- Centres a roll of cover tape on its holder and makes the roll turn with it. Rolls are pushed on and pulled off by hand.
- Datum: front face of the holder's rear disc.
- Roll: core bore 76.2. The narrowest roll is 5.4 wide, the largest 180 across, and the tape pulls with about 1 N.
- Holder: sleeve of 19.96 through the middle. Behind the disc, which is 3 thick, a flange 4 thick has three M3 threads on a circle of 28.
- A second disc slides up from the front and must be able to close on the narrowest roll.
- 120 a year, indoors.

The narrowest roll sets the thickness. At 5 mm the ring is thinner than the 5.4 mm roll, so the front disc closes on the tape and not on the ring. For the same reason the three M3 screws are countersunk into its front face.

It is turned from 6061-T6 and anodised. The 76 mm outside leaves 0.1 mm all round in the core, and 0.8 mm chamfers lead the core on.

Such a fit centres the roll but wouldn't drive it. A groove 2 mm wide, with its floor at 73.6 mm, takes an O-ring of 1.5 mm cord. The O-ring measures 73.6 + 3 = 76.6 mm outside, so the core squeezes it by 0.2 mm all round. It has to pass on 1 N × 0.09 m = 0.09 N m from a full roll; that grip is to be tested.

CAD program (CadQuery, mm):

```python
"""Core ring. Centres the cover tape's 76.2 core."""

import cadquery as cq

CLEAR = {3: 3.4, 4: 4.5, 5: 5.5, 6: 6.6}  # ISO 273 clearance holes
COVER_PCD = 28
COVER_SLEEVE_D = 20
COVER_CORE = (76, 5)
CORE_GROOVE = (73.6, 2)

groove = (
    cq.Workplane("XY", origin=(0, 0, (COVER_CORE[1] - CORE_GROOVE[1]) / 2))
    .circle(COVER_CORE[0] / 2 + 1)
    .circle(CORE_GROOVE[0] / 2)
    .extrude(CORE_GROOVE[1])
)

piece = (
    cq.Workplane("XY")
    .circle(COVER_CORE[0] / 2)
    .extrude(COVER_CORE[1])
    .edges("%CIRCLE")
    .chamfer(0.8)
    .faces(">Z")
    .workplane(origin=(0, 0, 0))
    .hole(COVER_SLEEVE_D)
    .cut(groove)
)

# Three countersunk holes, on the pitch circle of the flange's threads.
result = (
    piece.faces(">Z")
    .workplane(origin=(0, 0, 0))
    .polarArray(COVER_PCD / 2, 60, 360, 3)
    .cskHole(CLEAR[3], 2 * 1.12 * 3, 90)
)
```
